Background: a double-acting air cylinder, bore 32 mm, drives a gripper's levers through an 8 mm rod. Design its piston.

- Air up to 8 bar on either side. The chamber is 27 mm long and the stroke must be 7 mm, with the piston itself stopping at both ends.
- Lower end: flat floor with a 12.6 mm hole round the rod and a 3 mm air hole 13.5 mm off centre. Upper end: flat, with a 3 mm air hole 10 mm off centre. Air must get at the piston from both stops.
- Rod: 7.97 mm across, its flat end 7 mm above the piston's lower stop face, with an M4 thread for a bolt from above. No air may pass along it.
- Bought rings: X-ring AS568-121, split guide ring 32 x 29 x 4, O-ring 8 x 1.5.
- Magnet for the position switches: ring 25 x 15 x 4 mm.
- 500 a year.

The chamber less the stroke leaves a height of 20 mm. I turn the piston from 6061-T6, with the outside, ring grooves and rod socket in one chucking so that they run true. At 31.7 mm it stays 0.15 mm off the bore, and the acetal guide ring does the sliding.

Underneath, a boss 18 mm across and 0.5 mm high meets the floor, so air from the hole at 13.5 mm spreads under the rest. On top, a seat 25.2 mm across and 5 mm deep takes the magnet and the bolt's head, both 1 mm below the rim. It also lies over the air hole at 10 mm.

The rod sits in a socket 8 mm across and 7 mm deep, with 8 mm of metal above it for the bolt to clamp. The O-ring has its own groove in the socket, so the seal doesn't depend on the bolt's preload.

The model, in CadQuery:

```python
"""Piston."""

import cadquery as cq

LEAD = 0.3
M4_CLEAR = 4.5
BORE = 32
ROD_D = 8
PISTON_D, PISTON_H, PISTON_LEAD = 31.7, 20, 0.5
BOSS_D, BOSS_H = 18, 0.5
GUIDE_GROOVE_D, GUIDE_GROOVE_W, GUIDE_GROOVE_Z = 29, 4.15, 2.5
SEAL_GROOVE_D = 27.4
SEAL_GROOVE_W = 3.15
SEAL_GROOVE_Z = 9
ROD_SOCKET = 7
SOCKET_GROOVE_D = 10.3
SOCKET_GROOVE_W = 2
SOCKET_GROOVE_Z = 2
MAGNET_SEAT_D, MAGNET_Z = 25.2, 15  # its floor seats the bolt too


def seat(body, face, d, depth, lead=LEAD):
    """A flat-bottomed hole with a chamfered mouth."""
    body = body.faces(face).workplane().hole(d, depth)
    return body.faces(face).edges(cq.selectors.RadiusNthSelector(0)).chamfer(lead)


piston = (
    cq.Workplane("XY", origin=(0, 0, BOSS_H))
    .circle(PISTON_D / 2)
    .extrude(PISTON_H - BOSS_H)
    .edges("%CIRCLE")
    .chamfer(PISTON_LEAD)
    .faces("<Z")
    .workplane()
    .circle(BOSS_D / 2)
    .extrude(BOSS_H)
)

for d, width, z in ((GUIDE_GROOVE_D, GUIDE_GROOVE_W, GUIDE_GROOVE_Z), (SEAL_GROOVE_D, SEAL_GROOVE_W, SEAL_GROOVE_Z)):
    piston = piston.cut(
        cq.Workplane("XY", origin=(0, 0, z)).circle(BORE / 2).circle(d / 2).extrude(width)
    )

piston = seat(piston, ">Z", MAGNET_SEAT_D, PISTON_H - MAGNET_Z)
piston = piston.faces(">Z").workplane().hole(M4_CLEAR)
piston = seat(piston, "<Z", ROD_D, ROD_SOCKET)
piston = piston.cut(
    cq.Workplane("XY", origin=(0, 0, SOCKET_GROOVE_Z))
    .circle(SOCKET_GROOVE_D / 2)
    .extrude(SOCKET_GROOVE_W)
)

result = piston
```
